A pinion on the end of a vertical shaft is held by one M12 socket-head screw from below, and this part passes the screw's force to the pinion. The screw is tightened to 120 N m and pulls with about 65 kN. The pinion's bore is 40 mm, opening to 41 mm at its lower face, with a keyway 12 mm wide and 3.3 mm deep, and the shaft ends 2 mm inside it. The flat face around the bore reaches out to the tooth roots at 64.5 mm diameter. A fixed bar passes 43 mm from the axis, just below that face. An energy chain lies under the shaft, its top 24 mm below the face. The shaft turns at up to 300 rpm in both directions, in a dusty hall, and the joint relies on the clamp force staying up. One per machine makes 100 a year.

The force enters under a screw head 18 mm across and leaves on a ring outside 41 mm. A thin washer would dish in between and lose its clamp. I make it 19 mm deep and sink the head 13 mm into it. That leaves 6 mm under the head, and a stiff rim around it that resists the dishing.

At 52 mm across, the contact ring has about 770 mm² beside the keyway, so the pinion's face sees 85 MPa. The washer also clears the passing bar by 17 mm, and the energy chain under it by 5 mm.

The floor of the counterbore works hardest. Round the head's 18 mm circle, 6 mm thick, 65 kN makes 192 MPa of shear, and the head presses on it with nearly 600 MPa. Mild steel would give way, so I choose 42CrMo4, bought quenched and tempered: in this size it then yields at 650 MPa or more. Soft-annealed bar won't do.

It is round throughout, so it is turned, drilled and counterbored from the bar, parted off and faced on its seat. The outer edge at the screw's end gets a 1 mm chamfer.

CAD program (CadQuery, mm):

```python
"""End washer. Origin: on the axis, at the screw's end; its seat on the pinion is at z = 19."""

import cadquery as cq

CLEAR = {3: 3.4, 4: 4.5, 5: 5.5, 6: 6.6, 8: 9, 10: 11, 12: 13.5, 20: 24}
SINK = {6: (11, 7), 8: (14, 9), 12: (20, 13)}  # counterbore: across, deep
END_WASHER_D, END_WASHER_T = 52, 6  # under the screw's head
END_WASHER_H = END_WASHER_T + SINK[12][1]  # its rim stands round the head, so that the clamp force doesn't dish it

washer = (
    cq.Workplane("XY")
    .circle(END_WASHER_D / 2)
    .extrude(END_WASHER_H)
    .faces("<Z")
    .edges()
    .chamfer(1)
    .faces("<Z")
    .workplane()
    .cboreHole(CLEAR[12], SINK[12][0], SINK[12][1])
)

result = washer
```
